Ultrasound crosses a heated tube of milk from one end to the other. Each end needs a window that closes the tube and carries a piezo disc.

Datum: the tube's end face, on its axis.

- Tube: 8 mm bore, opened to 9.5 mm for the first 5.2 mm, with a 0.3 mm chamfer at the mouth.
- An O-ring of 7.5 x 1 mm must seal in that opening, squeezed by about a fifth.
- A side port's bore begins 7 mm inside the end. No air pocket may stay between it and the window.
- Piezo disc: 8 x 1 mm, with both electrodes brought to its outer face, glued on outside, with its leads free.
- A cap nut of 11.2 mm inside diameter, on an M12 x 0.75 thread, clamps the window; its lip has a 9 mm hole.
- Milk at 65 °C; rinses of hot alkali and acid. The sound path must not drift as the window ages in liquid.
- 200 a year.

The window has to pass sound, stand the hot rinses and take up little water, since swelling would shift the sound path. PPSU does the first two; it takes up about 1% of water, so the drift is to be tested. The piece is round and small, so it is turned from rod.

Each diameter has one task:

- The nose, 7.9 mm, fits the bore and carries the O-ring. In the 9.5 mm opening it leaves 0.8 mm for the 1 mm cord, a squeeze of 20%.
- A 9.4 mm step ends 3.8 mm deep, which leaves the ring a room 1.4 mm wide.
- The 10.8 mm flange, 2.5 mm thick, seats on the tube's end. That fixes the length of the milk path, as long as the nut is tightened lightly. Outside the tube's chamfer the flange bears on a ring from 10.1 to 10.8 mm, which is 11.5 mm². At 2 N m the nut presses with about 2 / (0.2 x 0.012) = 830 N, or 72 MPa, and PPSU yields at about 70 MPa. So the nut gets 0.4 N m: 170 N, or 15 MPa. That is enough, as the O-ring seals without the nut's force.

The nose reaches 7.3 mm in. The 0.3 mm chamfer round its face, which leads the O-ring on, thus ends 7 mm deep, level with the edge of the port's bore, and air is carried out from under the window. With a 7 mm nose the chamfer would lie beyond that edge: at the upper end of the upright tube a ring of air up to 0.3 mm high could stay in it.

A recess of 8.1 x 1 mm centres the disc, flush with the flange. The nut's lip presses only outside 9 mm and never touches it.

The part in CadQuery (millimetres):

```python
"""Piezo seat. The sound window. The O-ring sits on its nose, and its flange seats on the tube's end."""

import cadquery as cq

GAP = 0.3
SOLDER_GAP = 0.1
CELL_BORE = 8
GLAND = (9.5, 1.4)
GLAND_DEEP = 5.2
SEAT_D, SEAT_T, SEAT_SPIGOT, SEAT_PLAY, PIEZO = 10.8, 2.5, 7.3, 0.1, (8, 1)  # the nose's chamfer ends 7 deep, level with the port's edge, so that no air stays


def turned(points):
    """A solid of revolution about z through the points (radius, z)."""
    return cq.Workplane("XZ").polyline(points).close().revolve(360, (0, 0), (0, 1))


r, step, shoulder = (CELL_BORE - SEAT_PLAY) / 2, (GLAND[0] - SEAT_PLAY) / 2, GLAND[1] - GLAND_DEEP
seat = turned([(0, -SEAT_SPIGOT), (r - GAP, -SEAT_SPIGOT), (r, GAP - SEAT_SPIGOT), (r, shoulder), (step, shoulder), (step, 0), (SEAT_D / 2, 0), (SEAT_D / 2, SEAT_T), (0, SEAT_T)])
seat = seat.faces(">Z").workplane().hole(PIEZO[0] + SOLDER_GAP, PIEZO[1])

result = seat
```
